- A blade on the finger of a subsea gripper. It cuts rope up to 6.35 mm against a fixed hook as the jaw opens.
- Datum: the finger's pivot. The finger swings from 13° inward to 15° outward of straight ahead.
- It seats on a 12 mm hub. A 5 mm pin, 20 mm ahead and 3 mm outboard, keeps it in line with the finger.
- Room between the finger and the hook's plate: 4.0 mm.
- Hook, measured from the pivot: floor 18 to 26 mm ahead and 25 to 26 mm outboard; lip 27 to 33 mm ahead and 22 mm outboard.
- With the jaw shut, the rope must pass between edge and lip. Wide open, the edge must have passed the floor.
- Torque: up to 39 N m.
- Seawater; rinsed after dives. 12 a year.

Rope needs a hard edge close to the hook. Stainless 420 hardens well, but it rusts sooner in the sea than softer grades; rinsing and replacement are the price.

The blade is 3.8 mm thick, so 0.2 mm remains to the hook's plate. A 35° bevel puts the edge on the face next to that plate, where it shears instead of folding the rope into the gap.

The edge is 16 mm long and skewed by 15°, so it enters the rope from one side. With the jaw shut it leaves a mouth of about 7 mm above the lip; wide open, it has run past the floor. About 31 mm from the pivot, 39 N m gives 1,250 N. The 5 mm pin takes 39 / 0.0202 = 1,930 N in shear, or 98 MPa.

The outline is laser-cut and the 12 and 5 mm holes are reamed while the steel is soft. Then it is hardened, and both faces and the bevel are ground.

The part in build123d (millimetres):

```python
"""Cutter blade. On a finger's back; it shears past the hook as the jaw opens wide."""

import math
from build123d import *

Z = Vector(0, 0, 1)
FOOT = (Align.CENTER, Align.CENTER, Align.MIN)
DRILL_POINT = 140
CUTTER_T, CUTTER_PIN, CUTTER_BEVEL = 3.8, (20, 3), 35
CUTTER_HEEL = (15, -18)
CUTTER_ANGLE = 15
CUTTER_L = 16


def polar(r, degrees):
    return r * math.cos(math.radians(degrees)), r * math.sin(math.radians(degrees))


def outline(points):
    """A closed sketch through corners (u, v), or (u, v, radius) where one is rounded."""
    with BuildSketch() as sketch:
        Polygon(*[p[:2] for p in points], align=None)
        for u, v, radius in (p for p in points if len(p) == 3):
            fillet(sketch.vertices().sort_by_distance((u, v, 0))[0], radius)
    return sketch.sketch


def boss(spots, way, d, length, mode=Mode.ADD):
    with Locations(*[Plane(spot, z_dir=way) for spot in spots]):
        Cylinder(d / 2, length, align=FOOT, mode=mode)


def drill(spots, way, d, depth, point=False):
    boss(spots, way, d, depth, Mode.SUBTRACT)
    if point:
        with Locations(*[Plane(Vector(spot) + way * depth, z_dir=way) for spot in spots]):
            Cone(d / 2, 0, d / 2 / math.tan(math.radians(DRILL_POINT / 2)), align=FOOT, mode=Mode.SUBTRACT)


def cutter_edge(along):
    return tuple(Vector(CUTTER_HEEL) + Vector(polar(along, -CUTTER_ANGLE)))[:2]


CUTTER_EDGE, CUTTER_HOLE = [cutter_edge(along) for along in (0, CUTTER_L)], (CUTTER_PIN[0], -CUTTER_PIN[1])

heel, tip = CUTTER_EDGE
run = CUTTER_T / math.tan(math.radians(CUTTER_BEVEL))
with BuildPart() as blade:
    extrude(outline([(-10, 10, 9), (-10, -10, 9), (17, -10, 1.5), heel, tip, (35, -12, 4), (26, 3, 4), (9, 10, 9)]), CUTTER_T)
    extrude(Plane(heel, x_dir=polar(1, 90 - CUTTER_ANGLE), z_dir=polar(1, -CUTTER_ANGLE)).offset(-2) * outline([(0, 0), (run, CUTTER_T), (0, CUTTER_T)]), 2 * CUTTER_L, mode=Mode.SUBTRACT)
    drill([(0, 0)], Z, 12, CUTTER_T)
    drill([CUTTER_HOLE], Z, 5, CUTTER_T)

result = blade.part
```
